Two 56 kg batteries stand side by side on the steel deck of a mobile machine, and something must keep their feet from sliding when it climbs, brakes or rides on a lorry; allow 1.1 kN sideways. Each battery is 180 x 300 mm in plan with corners of 10 mm radius, and a bar over their tops is drawn down by two M10 rods, 386 mm apart on the pair's long centre line, which pass through the deck. Sixty a year.

The bar above stops the batteries from lifting and tipping, so only their feet need a fence. A flat ring does that with no bends and no corner joints: 9.5 mm S235 plate, laser cut and welded to the deck. The load is too small to call for a stronger steel.

The window is 360.8 x 300.8 mm, which gives the pair 0.8 mm of play each way, and its corners have the batteries' own 10 mm radius. Outside it measures 411 x 340 mm. That leaves rails of about 20 mm along the long sides and 25 mm at the ends.

The ends are wider because the rods pass through them, in 11 mm holes at 386 mm. About 7 mm of steel remains on each side of a hole. The rods' nuts bear under the deck, so the ring itself carries none of the clamping force.

The part in CadQuery (millimetres):

```python
"""Battery frame."""

import cadquery as cq

T10 = 9.53
CLEARANCE = {3: 3.4, 4: 4.5, 5: 5.5, 6: 6.6, 8: 9, 10: 11, 12: 13.5, 16: 17.5, 20: 22}
BATTERY = (180, 300, 420)
BATTERY_XS = (203, 383)
CLAMP_XS = (100, 486)


def rounded_plate(width, height, radius):
    return (
        cq.Workplane("XY")
        .box(width, height, T10, centered=(True, True, False))
        .edges("|Z")
        .fillet(radius)
    )


half = (CLAMP_XS[1] - CLAMP_XS[0]) / 2
window = rounded_plate(
    BATTERY_XS[1] - BATTERY_XS[0] + BATTERY[0] + 0.8, BATTERY[1] + 0.8, 10
)
frame = (
    rounded_plate(2 * half + 25, BATTERY[1] + 40, 12)
    .cut(window)
    .faces(">Z")
    .workplane(origin=(0, 0, T10))
    .pushPoints([(half, 0), (-half, 0)])
    .hole(CLEARANCE[10])
)

result = frame
```
